Please design the slider that carries both bowls of a raised dog feeder up and down a post and is clamped there by hand.

The post is 22.2 mm square with 3 mm corners and has 0.08 mm of coat. The bowls hang on two wire rings. Their 5.9 mm legs lie along the slider's front and back, 28.6 mm apart inside, with their centres 2.95 mm below its top edge. A DIN 929 M8 nut, 14 mm across flats with a 10.4 mm pilot, sits centrally on the front, and its screw presses on the post with 940 N.

It must hold 150 N downward and 14.6 N m sideways, must not swing round the post, and should let the bowls tilt as little as is practical. The kitchen is wet. Quantity: 30,000 a year.

A square bore on a square post stops the swing, and the ring legs fix the outside at 28.6 mm. That is a stock size, 1 1/8 inch square tube, here in S235, sawn and then powder coated once welded.

The bore is broached to 23 mm, which removes the tube's seam bead. Against the post that is 0.78 mm of play, or about 0.46 mm once both parts are coated.

Length governs tilt: over 48 mm this play allows 0.46 / 48, about half a degree. The 10.5 mm hole for the nut's pilot is 23 mm up, close to mid-length, and leaves the top of the front face free for the ring legs.

The screw's 940 N also draws the back wall on to the post. Two faces at a friction of 0.15 hold 280 N.

The model, in CadQuery:

```python
"""Sleeve."""

import cadquery as cq

SLIDER = 28.575
SLIDER_R = 3.5
SLIDER_BORE, BORE_R = 23, 0.5  # broached, which takes out the seam bead and leaves play for the coats
SLEEVE_LENGTH = 48
HEIGHT_SCREW_UP = 23
M8, M6 = (8, 1.25), (6, 1)
WELD_NUT = {M8: (14, 6.5, 10.5, 0.9), M6: (11, 5, 8, 0.75)}  # DIN 929: across flats, height, pilot's hole and height
length = SLEEVE_LENGTH
screw_up = HEIGHT_SCREW_UP
thread = M8

bore = cq.Workplane("XY").rect(SLIDER_BORE, SLIDER_BORE).extrude(length).edges("|Z").fillet(BORE_R)
pilot = cq.Workplane("XZ").center(0, screw_up).circle(WELD_NUT[thread][2] / 2).extrude(SLIDER)

tube = (
    cq.Workplane("XY")
    .rect(SLIDER, SLIDER)
    .extrude(length)
    .edges("|Z")
    .fillet(SLIDER_R)
    .cut(bore)
    .cut(pilot)
)

result = tube
```
